This glossy panel covers a robotic mower's upper left flank and forms the upper lip of the left carrying grip. Coordinates are x, y, z in mm from the ground under the rear axle, nose at −y.

It follows the common styling surface, flush with the shell's 3.4 mm wall, in a window from y = −493 to 112 and x = 87 to 199. A silver trim takes the window's outer rear part; they meet along (168, −158, 277), (142, −149, 307), (156, −25, 295) and (146, 135, 283). The grip opens below the panel from y = −352 to −140.

A frame plate 3.2 mm thick lies underneath, top at z = 272, with 4.8 mm holes for 4.2 × 13 mm tapping screws at (122, −366), (101, −250), (126, −136), (107.5, −106) and (125, 15). Its wall round the grip rises above the plate, up to z = 295, but only to 281.5 between y = −175 and −130.

Fingers pull up with 85 N, half the mower's weight, along a line from (161, −312, 266) to (156, −163, 278). Sun and rain; 5,000 a year.

Looks and strength meet in this part: a show surface that is also a handle. ASA keeps its colour in the sun, and moulding it in polished steel gives the gloss without paint. The gate sits on the lower edge, off the visible face.

The wall is 3.4 mm, like the shell's. The gap to the shell is 0.7 mm, and the edges flare upward, so the panel drops into its seat from above and cannot fall through.

Five bosses reach down to the frame plate at z = 272, one over each hole. Screws come from below, so no heads show outside. Their walls are about 2.8 to 3.3 mm thick where they meet the skin, and with plain roots they would leave sink marks in the gloss: 60% of the skin, 2.0 mm, is the usual limit. So the skin's inside has a groove 1 mm deep round the root of each boss, and the screw hole goes 1 mm into the skin as well. The largest ball that fits into the plastic at a root is then 2.4 + 3.3² / (4 × 2.4) = 3.5 mm across. At a wall of 2.0 mm it would be 3.4 + 2.0² / (4 × 3.4) = 3.7 mm, and at a plain root 4.2 mm.

The hand pulls on a lip that hangs from the skin above the grip; it is 1.7 to 2.0 mm thick at the skin and tapers to between 1.3 and 1.6 mm at its lower edge. The skin alone would flex there, so a rib, about 2.0 mm thick at the skin and 1.6 mm at its lower edge, runs from the rear part of the lip to the two bosses at y = −136 and −106. The screw at y = −136 holds the rib down, and the boss at y = −106 presses on the plate and keeps it from tipping. If the rib carries half the pull, 43 N, at 59 mm from the first boss, and the bosses stand 35 mm apart, that screw bears 43 × 94 / 35 = 115 N, which a 4.2 mm screw in ASA holds easily.

Lip and rib, too, keep to the 2.0 mm limit at the skin; at 2.5 mm they would draw lines in the gloss. The rib is about 1.8 mm thick on average and 22 mm high at the first boss, where it bends with 43 × 59 × 6 / (1.8 × 22²) = 17.5 N/mm², less than half of what ASA bears.

The lip's bare lower edge is not fit for a hand: it is square and at most 1.6 mm wide, so 85 N over 80 mm of fingers would press with 0.7 N/mm² or more, and that hurts. So a rubber edge strip 8 mm wide, of EPDM for the sun and rain, is glued on along the whole line from y = −312 to −163, and the fingers feel 85 / (80 × 8) = 0.13 N/mm². Its sides reach up 6 mm and no more, as the rib begins 7 mm above the edge. If the hand pulls at one side of the strip, 4 mm off the lip's middle, the lip bends with 85 × 4 × 6 / (80 × 1.3²) = 15 N/mm², which is also less than half of what ASA bears. The strip is a part of its own, and the model below shows the panel without it.

The part in CadQuery (millimetres):

```python
"""Left red panel."""

import math
import cadquery as cq

LINE_BLEND = (0, 10, 16, 26, 10, 20, 44, 0, 0)
STATIONS = [
    (0, (0, -540, 52), (0, -546, 100), (0, -542, 124), (0, -535, 180), (0, -506, 189), (0, -453, 221), (0, -445, 287), (0, -405, 293), (0, -368, 298)),
    (0, (40, -540, 52), (40, -546, 101), (40, -542, 124), (40, -535, 180), (38, -506, 189), (34, -453, 221), (28, -445, 287), (25, -405, 293), (16, -368, 298)),
    (0, (85, -538, 52), (85, -544, 108), (84, -540, 124), (82, -534, 180), (80, -505, 189), (62, -453, 221), (51, -445, 285), (44, -405, 292), (28, -367, 298)),
    (14, (128, -532, 52), (128, -538, 118), (125, -533, 123), (123, -528, 179), (123, -500, 191), (81, -454, 222), (65, -443, 281), (56, -402, 290), (35, -363, 298)),
    (10, (162, -524, 52), (163, -530, 122), (156, -521, 125), (153, -519, 177), (147, -512, 187), (122, -477, 234), (81, -443, 277), (68, -398, 288), (38, -356, 299)),
    (0, (202, -507, 52), (204, -511, 126), (188, -501, 129), (184, -502, 173), (171, -495, 181), (154, -481, 219), (112, -434, 272), (84, -385, 288), (39, -341, 302)),
    (0, (240, -479, 52), (240, -480, 131), (211, -472, 137), (207, -470, 171), (193, -460, 183), (180, -448, 221), (143, -404, 276), (90, -350, 294), (40, -318, 305)),
    (0, (259, -436, 52), (253, -432, 136), (220, -418, 151), (212, -414, 182), (202, -406, 196), (191, -394, 226), (163, -355, 284), (92, -310, 301), (41, -290, 308)),
    (22, (264, -392, 52), (254, -385, 141), (223, -328, 146), (211, -356, 192), (199, -344, 206), (189, -330, 231), (164, -308, 290), (93, -270, 305), (42, -260, 310)),
    (18, (267, -345, 52), (261, -343, 91), (214, -280, 106), (206, -322, 193), (195, -318, 206), (187, -303, 235), (164, -280, 294), (93, -250, 307), (42, -243, 311)),
    (0, (273, -260, 52), (265, -255, 101), (216, -215, 115), (210, -220, 202), (190, -215, 216), (181, -215, 247), (161, -205, 303), (94, -195, 310), (43, -195, 311)),
    (30, (277, -194, 52), (269, -184, 110), (225, -165, 123), (220, -117, 211), (187, -120, 227), (176, -124, 258), (155, -130, 308), (95, -130, 311), (45, -130, 311)),
    (34, (279, -160, 52), (273, -158, 116), (268, -137, 180), (258, -96, 271), (171, -88, 277), (166, -88, 285), (154, -88, 302), (95, -88, 309), (47, -88, 310)),
    (8, (281, -124, 52), (279, -116, 90), (271, -18, 220), (258, -14, 275), (172, -14, 278), (165, -14, 287), (152, -14, 297), (96, -14, 305), (52, -26, 307)),
    (0, (277, 40, 56), (275, 42, 110), (271, 52, 236), (258, 50, 277), (172, 48, 277), (165, 48, 286), (152, 48, 291), (97, 44, 298), (54, 35, 302)),
    (0, (269, 112, 60), (270, 114, 120), (267, 114, 246), (253, 110, 274), (172, 112, 275), (165, 110, 283), (150, 105, 288), (97, 90, 292), (54, 76, 296)),
    (0, (258, 160, 62), (264, 170, 150), (262, 168, 240), (246, 158, 266), (168, 148, 270), (158, 142, 277), (140, 134, 283), (90, 114, 287), (50, 92, 292)),
    (0, (205, 174, 64), (208, 183, 150), (205, 180, 232), (193, 171, 260), (132, 158, 266), (122, 151, 273), (106, 141, 280), (70, 121, 285), (38, 98, 291)),
    (0, (90, 177, 64), (90, 185, 150), (88, 182, 228), (84, 174, 258), (60, 160, 266), (54, 152, 273), (46, 141, 280), (34, 122, 285), (20, 99, 291)),
    (0, (0, 177, 64), (0, 185, 150), (0, 182, 228), (0, 174, 258), (0, 160, 266), (0, 152, 273), (0, 141, 280), (0, 122, 285), (0, 99, 291)),
]
SKIN_WALL, SEAM = 3.4, 0.7
SEAT_FLARE = 0.7  # the panels lie in seats that open upward by this slope
POCKET_HEAD = [(-352, 219), (-314, 277), (-140, 291), (-140, 190), (-352, 190)]
POCKET_HEAD_R = 18  # at the second corner
POCKET_LIP = ((156, -163, 278), (161, -312, 266))  # the lower edge of the red lip inside the pocket
FLANK_SEAM = [[(142, -493, 207), (164, -474, 210), (178, -452, 213), (191, -396, 221), (189, -341, 230)],
              [(189, -341, 230), (199, -339, 205)],
              [(199, -339, 205), (194, -289, 210), (191, -211, 218), (186, -128, 231)],
              [(186, -128, 231), (177, -112, 255), (167, -97, 281)],
              [(167, -97, 281), (167, -40, 283), (167, 30, 283), (166, 100, 281)],
              [(166, 100, 281), (140, 112, 286), (102, 108, 288)],
              [(102, 108, 288), (96, 30, 299), (91, -100, 309), (89, -230, 308), (87, -330, 297), (88, -375, 289), (96, -417, 279), (107, -438, 269), (121, -461, 248), (142, -493, 207)]]
TRIM_FRONT = [(168, -158, 277), (163, -154, 290), (155, -151, 301), (142, -149, 307)]
TRIM_CREST = [(142, -149, 307), (153, -122, 303), (158, -95, 296), (156, -25, 295), (152, 50, 291), (146, 135, 283)]
FRAME_Z = 272
BRACE_Z = 283
PANEL_BOSSES = [(122, -366), (101, -250), (126, -136), (107.5, -106), (125, 15)]
BOSS_GROOVE_D, BOSS_GROOVE_DEPTH = 14, 1  # the groove in the skin round each boss, which keeps sink marks out of the gloss
PILOT_D, BOSS_D = 3.4, 8.6


def tan(degrees):
    return math.tan(math.radians(degrees))


def peg(x, y, d, z0, z1, draft=1):
    """A round of diameter d at z0 that narrows toward z1."""
    return cq.Solid.makeCone(d / 2, d / 2 - (z1 - z0) * tan(draft), z1 - z0, cq.Vector(x, y, z0))


def pilot(x, y, d, mouth, floor):
    """A cored screw hole with a lead-in, from its mouth up to its floor."""
    return (
        cq.Workplane("XZ", origin=(x, y, 0))
        .polyline([
            (0, mouth),
            (d / 2 + 0.45, mouth),
            (d / 2 + 0.05, mouth + 0.5),
            (d / 2 + 0.05 - (floor - mouth) * tan(0.6), floor),
            (0, floor),
        ])
        .close()
        .revolve(360, (0, 0), (0, 1))
    )


def rib(a, b, z0, z1, thick=2.2, draft=0.6):
    """A rib from a to b in plan, with its root at z0, that narrows down to z1."""
    plane = cq.Plane(origin=(a[0], a[1], z0), xDir=(b[0] - a[0], b[1] - a[1], 0), normal=(0, 0, -1))
    return cq.Workplane(plane).rect(math.dist(a, b), thick, centered=(False, True)).extrude(z0 - z1, taper=draft)


def blended(points, blends):
    """The poles of a curve along these corners: each blend begins so far before and after its corner."""
    poles = []
    for k, (point, blend) in enumerate(zip(points, blends)):
        if blend:
            before, after = (point + (near - point) * min(blend / (near - point).Length, 0.4) for near in (points[k - 1], points[k + 1]))
            poles += [before, point, after]
        else:
            poles.append(point)
    return poles


def net(depth):
    """The poles of the skin, so far under its outside."""
    if not depth:
        stations = [blended([cq.Vector(*p) for p in s[1:]], LINE_BLEND) for s in STATIONS]
        return list(zip(*(blended(line, [s[0] for s in STATIONS]) for line in zip(*stations))))
    outer, inner = net(0), []
    for i, station in enumerate(outer):
        inner.append([])
        for j, p in enumerate(station):
            ways = [((outer[i + a][j] - p).cross(station[j + b] - p) * (a * b)).normalized() for a in (-1, 1) for b in (-1, 1) if 0 <= i + a < len(outer) and 0 <= j + b < len(station)]
            mean = sum(ways, cq.Vector(0, 0, 0)) * (1 / len(ways))
            q = p - mean * (depth / max(mean.dot(mean), 0.6))
            inner[-1].append(cq.Vector(q.x if p.x else 0, q.y, q.z))
    return inner


def sheet(poles):
    """The cubic B-spline face over a net of poles."""
    face = cq.Face.makeSplineApprox([[cq.Vector(x, y, 0) for y in (0, 1)] for x in (0, 1)])
    surface = face._geomAdaptor()
    surface.IncreaseDegree(3, 3)
    spans_u, spans_v = len(poles) - 3, len(poles[0]) - 3
    for k in range(1, spans_u):
        surface.InsertUKnot(k / spans_u, 1, 1e-9)
    for k in range(1, spans_v):
        surface.InsertVKnot(k / spans_v, 1, 1e-9)
    for i, row in enumerate(poles):
        for j, pole in enumerate(row):
            surface.SetPole(i + 1, j + 1, pole.toPnt())
    return face.trim(0, 1, 0, 1)  # renews the borders


def face_at(depth):
    return sheet(net(depth))


def borders(poles):
    return poles[0], poles[-1], [row[0] for row in poles], [row[-1] for row in poles]


def skin():
    """The left half of the skin as one wall, from which the panel is cut."""
    rims = [sheet([[a + (b - a) * (k / 3) for k in range(4)] for a, b in zip(*pair)]) for pair in zip(borders(net(0)), borders(net(SKIN_WALL)))]
    return cq.Solid.makeSolid(cq.Shell.makeShell([face_at(0), face_at(SKIN_WALL), *rims])).fix()


def side_of(solid, knife, point):
    """Cuts a solid in two along a surface, and gives the part nearer to the point."""
    return min(solid.split(knife).Solids(), key=lambda part: min(math.dist(corner.toTuple(), point) for corner in part.Vertices()))


def up_to_skin(feature, point, depth=SKIN_WALL / 2):
    """A boss, rib or recess that ends so deep in the skin's wall; the point lies at its other end."""
    return side_of(feature, face_at(depth), point)


def seam(runs, shift):
    """The surface along which a panel is parted from its seat. The panel lies left of the runs; shift moves the cut toward the seat."""
    closed = runs[-1][-1] == runs[0][0]
    corners = [p for run in runs for p in run[:-1]]
    if not closed:
        corners.append(runs[-1][-1])
    points = [cq.Vector(*p) for p in corners]
    count = len(points)
    rulings = {}
    for k, p in enumerate(points):
        steps = [points[(j + 1) % count] - points[j % count] for j in (k - 1, k) if closed or 0 <= j < count - 1]
        normals = [cq.Vector(step.y, -step.x, 0).normalized() for step in steps]
        out = (normals[0] + normals[-1]) * (1 / (1 + normals[0].dot(normals[-1])))
        rulings[corners[k]] = [p + out * (shift + SEAT_FLARE * rise) + cq.Vector(0, 0, rise) for rise in (-7, 3.5)]
    faces = []
    for run in runs:
        lengths = [0.0]
        for a, b in zip(run, run[1:]):
            lengths.append(lengths[-1] + math.dist(a, b))
        faces.append(cq.Face.makeRuledSurface(*(cq.Edge.makeSpline([rulings[p][k] for p in run], parameters=lengths) for k in (0, 1))))
    return cq.Shell.makeShell(faces) if len(faces) > 1 else faces[0]


def across(corners, inner=-5):
    """A side view outline, drawn through the left half."""
    return cq.Workplane("YZ", origin=(inner, 0, 0)).polyline(corners).close().extrude(300 - inner)


def flank():
    """What fills the shell's flank window: the red panel and the trim."""
    return min(skin().split(seam(FLANK_SEAM, -SEAM / 2)).Solids(), key=lambda part: part.Volume())


def make_left_red_panel():
    (xa, ya, za), (xb, yb, zb) = POCKET_LIP
    head = (
        across(POCKET_HEAD, inner=145)
        .edges("|X")
        .edges(cq.selectors.NearestToPointSelector((222.5, *POCKET_HEAD[1])))
        .fillet(POCKET_HEAD_R)
    )
    panel = cq.Workplane(obj=side_of(flank().cut(head.val()), seam([TRIM_FRONT, TRIM_CREST], -SEAM / 2), FLANK_SEAM[0][0]))
    for x, y in PANEL_BOSSES:  # the bosses fill the middle of these
        panel = panel.cut(up_to_skin(peg(x, y, BOSS_GROOVE_D, FRAME_Z, 325), (x, y, FRAME_Z), SKIN_WALL - BOSS_GROOVE_DEPTH))

    # it runs on behind the skin; a rubber strip is glued on its lower edge
    lip = rib((xa, ya), (xb + 0.9, yb - 28), 312, 255, 2.3).cut(
        across([(ya + 9, za + 0.7), (yb, zb), (yb - 30, zb), (yb - 30, 250), (ya + 9, 250)])
    )
    panel = panel.union(up_to_skin(lip.val(), POCKET_LIP[1]))

    # takes the hand's pull from the lip to the nearer screw; the farther boss bears on the frame plate
    brace = rib((xa + 0.8, ya - 23), PANEL_BOSSES[3], 314, BRACE_Z)
    panel = panel.union(up_to_skin(brace.val(), (*PANEL_BOSSES[2], BRACE_Z)))

    # screw bosses that hang from the skin
    ceiling = face_at(SKIN_WALL)
    for x, y in PANEL_BOSSES:
        plumb = cq.Edge.makeLine(cq.Vector(x, y, FRAME_Z), cq.Vector(x, y, 340))
        roof = sorted(v.Z for v in plumb.split(ceiling).Vertices())[1]
        panel = panel.union(up_to_skin(peg(x, y, BOSS_D, FRAME_Z, roof + 14, -0.6), (x, y, FRAME_Z)))
        panel = panel.cut(pilot(x, y, PILOT_D, FRAME_Z, roof + BOSS_GROOVE_DEPTH))  # as deep into the skin as the groove
    return panel


result = make_left_red_panel()
```
